- Middle piece of a leg's upright in a walking toy robot.
- From above, a cross axle reaches 7.7 mm into it; from below, the cross end of a pin reaches in 7.9 mm. Both are 4.8 mm over arms of 1.8 mm, within 0.04, on one vertical line and turned alike.
- The pieces above and below end 16 mm apart, and this one fills the gap.
- Crank webs and other feet pass close by: keep within 4 mm of the line, measured along the crankshaft.
- A ten-year-old pushes the ends in by hand, about thirty times. They mustn't drop out while the leg swings.
- If a foot is jammed, 8.75 N pushes sideways at a pivot 12 mm above its top.
- 160,000 a year.

Hold tight, yet go in by thumb: that conflict shapes the hole. It runs right through and grips only two opposite arm tips, by 0.1 mm. The gripped arms have 0.2 mm of room at their flanks and the other two tips 0.4 mm across, so the wall can spring oval without clamping the axle all round. Even so, a tight axle in a tight hole may be hard for a child, which needs a trial.

ABS gives the spring, and 160,000 a year call for injection moulding.

The outside follows the hole: a bar 7.2 mm across with four flutes, leaving ribs 3.8 mm wide over the arms. Walls are about 0.9 to 1.25 mm round the arms and 1.7 in the corners between them, where a plain round bar would leave 2.2, and 0.4 mm is left to the moving neighbours. The part lies in the parting plane. Two slides form the ends and the hole, whose mouths have 0.3 mm chamfers.

The part in OpenSCAD (millimetres):

```openscad
// Joiner. It stands along z with the origin halfway up, 8 mm below its top; the crankshaft runs along x.

$fn = 96;

AXLE_D = 4.8;
AXLE_ARM = 1.8;
GRIP = 0.1;
// the rest of a cross hole is clear, so that its wall can spring oval
FLANK_PLAY = 0.04;
TIP_FILLET = 0.2;
LONG_JAW_PLAY = 0.2;  // beside the gripped arms, where the hole's flanks close as the wall springs oval
LONG_TIP_PLAY = 0.4;  // over the free tips, so that a thumb pushes an axle in
LEAD_IN = 0.3;
SHANK_D = 7.2;
SHANK_RIB = 3.8;
SHANK_CHAMFER = 0.2;
FLUTE_FILLET = 0.8;
JOINER_L = 16;
eps = 0.01;

// The two arms along x, which grip the axle by its tips.
module jaws(grow = 0) {
    intersection() {
        square([2 * AXLE_D, AXLE_ARM + LONG_JAW_PLAY + 2 * grow], center = true);
        circle(d = AXLE_D - GRIP + 2 * grow);
    }
}

// The two arms along y, whose flanks carry the torque.
module free_arms(grow = 0) {
    offset(r = TIP_FILLET + grow)
        offset(delta = -TIP_FILLET)
            intersection() {
                square([AXLE_ARM + FLANK_PLAY, 2 * AXLE_D], center = true);
                circle(d = AXLE_D + LONG_TIP_PLAY);
            }
}

module slice(z) {
    translate([0, 0, z])
        linear_extrude(eps)
            children();
}

// Flares the top mouth of the cross hole.
module lead_in() {
    bottom = JOINER_L / 2 - LEAD_IN - 2 * eps;
    top = JOINER_L / 2 + eps;
    hull() {
        slice(bottom) jaws(-eps);
        slice(top) jaws(LEAD_IN + eps);
    }
    hull() {
        slice(bottom) free_arms(-eps);
        slice(top) free_arms(LEAD_IN + eps);
    }
}

module cross_hole() {
    linear_extrude(JOINER_L + 2, center = true) {
        jaws();
        free_arms();
    }
    for (end = [0, 1])
        mirror([0, 0, end])
            lead_in();
}

// Section of an upright: four ribs with rounded flutes between them.
module fluted() {
    offset(r = -FLUTE_FILLET)
        offset(delta = FLUTE_FILLET) {
            square([2 * SHANK_D, SHANK_RIB], center = true);
            square([SHANK_RIB, 2 * SHANK_D], center = true);
        }
}

// A round bar with chamfered ends.
module bar() {
    hull() {
        cylinder(d = SHANK_D, h = JOINER_L - 2 * SHANK_CHAMFER, center = true);
        cylinder(d = SHANK_D - 2 * SHANK_CHAMFER, h = JOINER_L, center = true);
    }
}

module joiner() {
    difference() {
        intersection() {
            bar();
            linear_extrude(2 * JOINER_L, center = true)
                fluted();
        }
        cross_hole();
    }
}

joiner();
```
